A 4 mm cable passes through the middle of a robot joint, inside a motor shaft that spins at up to 3750 rpm. It needs a guard that turns with the slow output instead.

Measured from the output's outer face: the output flange has a 10.06 mm bore from 0 to 26.2 mm, and the guard is bonded there. A grease seal made for a 10 mm shaft runs on it between 33.5 and 36.5 mm. The motor shaft, bore 11 mm, surrounds it from 36.7 to 84.2 mm. A magnet ring for the angle sensor, magnetised across, with a 10.05 mm bore, is bonded on from 84.8 to 87.3 mm. A fixed grommet begins at 88 mm.

The soft bush that grips the cable at the output end will be ordered to suit your bore. We need 120 a year, two for each robot.

Stainless tube, 10 mm outside with a 1 mm wall, meets every neighbour without turning if it is bought ground outside to h9, which is 9.964 to 10 mm. Ordinary drawn tube may be 0.1 mm over size, too thick for the ring and the flange, and its draw marks can let grease past the seal. It is sawn to 87.3 mm, chamfered at one end and deburred.

The tube goes in from the output side, so its far end is pushed through the seal, whose free lip is about 9.7 mm wide, and a square 10 mm edge can cut or fold that lip. This end therefore has a chamfer outside, 0.3 mm deep and 0.5 mm long, which brings it down to 9.4 mm, with its corners smoothed. The magnet ring keeps 2 of its 2.5 mm on the full diameter for its bond.

The outside diameter suits the seal, the flange and the magnet ring, and leaves 0.5 mm all round inside the spinning shaft. The 8 mm bore gives the 4 mm cable room to twist as the joint turns, and space for a bush at the mouth.

Type 304 is practically non-magnetic. A carbon steel tube inside the ring would draw off part of the field that the angle sensor reads. Stainless steel also stays free of rust under the seal without a coating.

The end is flush with the ring, 0.7 mm short of the fixed grommet.

CAD program (FreeCAD, mm):

```python
"""Medium cable tube."""

import FreeCAD as App
import Part
from FreeCAD import Vector

FLANGE_T = 8
RUN_GAP = 0.5
RING_T = 3
WASHER_T = 2
MOUTH = FLANGE_T + RUN_GAP + RING_T
TUBE_D, TUBE_WALL = 10, 1
TUBE_LEAD_IN = (0.3, 0.5)  # depth and length of the chamfer that opens the seal's lip; its corners are smoothed
CASE_WALL = 6
END_GAP = 0.5
RING_RISE = 4.3

# medium hollow joint
roller = (30, 55, 10, 41.5)  # bore, outside, width, rollers' circle
cup = 18
motor = (48, 13, 3.5, 34, 26, 0.4)  # outside, stack, end winding, air gap's diameter, rotor's bore, N m
brake = (47, 8.5, 0.5)  # diameter, height, N m

cup_z = MOUTH + roller[2] + WASHER_T
case_z = cup_z + cup
stack_z = case_z + CASE_WALL + END_GAP + motor[2]
plate_z = stack_z + motor[1] + motor[2] + END_GAP
brake_z = plate_z + CASE_WALL
post_z = brake_z + brake[1]

end, (deep, long) = post_z + RING_RISE, TUBE_LEAD_IN
tube = Part.makeCylinder(TUBE_D / 2, end - long)
# the far end goes through the seal first
lead_in = Part.makeCone(TUBE_D / 2, TUBE_D / 2 - deep, long, Vector(0, 0, end - long))
bore = Part.makeCylinder(TUBE_D / 2 - TUBE_WALL, end + 2, Vector(0, 0, -1))

result = tube.fuse(lead_in).cut(bore).removeSplitter()
Part.show(result)
```
